A breaker pole's short-circuit release needs its winding. The iron needs about 480 ampere-turns to start moving, and that must happen between 50 and 65 A. In normal service the winding carries 16 A continuously and should lose no more than 1 W.

Datum: the coil's axis and mid-height.
- It slips over a sleeve 8.5 mm across.
- The yoke leaves 16.4 mm of height, and 6.8 mm of radius on its front side. It is zinc-plated steel, and the fixed core joins it electrically to the upper connection.
- Upper connection: a copper face turned rearward, 6.2 behind the axis, flat from 11.4 to 15.4 above.
- Lower connection: a copper face turned forward, 7.8 behind the axis, starting 10.7 below.

Both faces are 12 mm wide, and both ends get resistance-welded there. Plan on 1,500,000 coils a year.

480 ampere-turns between 50 and 65 A means 7.4 to 9.6 turns. I take 8.5: the core then starts at about 57 A. The half turn matters too, since both ends then leave the coil straight toward the rear, one on each side.

The gap between the two connection faces is 7.8 - 6.2 = 1.6 mm. Wire of exactly that size, with its leads 7.0 behind the axis, touches the upper face from behind and the lower one from the front, without any offset bend.

At 1.7 mm pitch the winding is 16.05 mm high and fits the yoke. Its inside is 8.7 mm, its outside 11.9. About 0.30 m of 2.0 mm² copper has 2.6 milliohm at 20 °C, which is 0.66 W at 16 A. In service the copper runs warm: at 100 °C it has 3.4 milliohm and loses 0.87 W, still under 1 W.

The wire is enamelled, since the turns lie 0.1 mm apart. Only the last 5 mm of each lead is stripped for welding. The lower lead passes the yoke with less than 0.2 mm to spare, and bare copper touching it there would bypass the winding and disable the short-circuit release. Each lead bends at a mean radius of 2.4 mm and runs out along the axis, 15 mm from mid-height.

The model, in build123d:

```python
"""Coil."""

from build123d import *

MOUTH_X = (16, 24)
PLATE_X = MOUTH_X[1]
PLATE_T = 1.2
COIL_AT, COIL_R, COIL_WIRE, COIL_PITCH, COIL_TURNS, COIL_LEAD = Vector(33, -15.4), 5.15, 1.6, 1.7, 8.5, 7.8
LEAD_X = PLATE_X + PLATE_T + COIL_WIRE
COIL_REACH, COIL_BEND = COIL_AT.X - LEAD_X + COIL_WIRE / 2, 1.5 * COIL_WIRE


def polar(radius, angle):
    return Vector(radius, 0).rotate(Axis.Z, angle)


def wire(path, diameter):
    with BuildPart() as part:
        with BuildSketch(Plane(path @ 0, z_dir=path % 0)):
            Circle(diameter / 2)
        sweep(path=path, is_frenet=True)
    return part.part


def winding(radius, pitch, start, angle, z=0):
    """Turns about Z whose ends run out level."""
    steps = round(angle / 30)
    points = [polar(radius, start + angle * k / steps) + (0, 0, z + pitch * angle / 360 * k / steps) for k in range(steps + 1)]
    return Spline(*points, tangents=[polar(1, start + 90), polar(1, start + angle + 90)], tangent_scalars=[1, 1])


with BuildLine() as line:
    turns = winding(COIL_R, COIL_PITCH, -90, 360 * COIL_TURNS, -COIL_PITCH * COIL_TURNS / 2)
    for end, way in ((turns @ 0, -1), (turns @ 1, 1)):
        FilletPolyline(end, end + (-COIL_REACH, 0, 0), end + (-COIL_REACH, 0, way * COIL_LEAD), radius=COIL_BEND)

result = wire(line.wire(), COIL_WIRE)
```
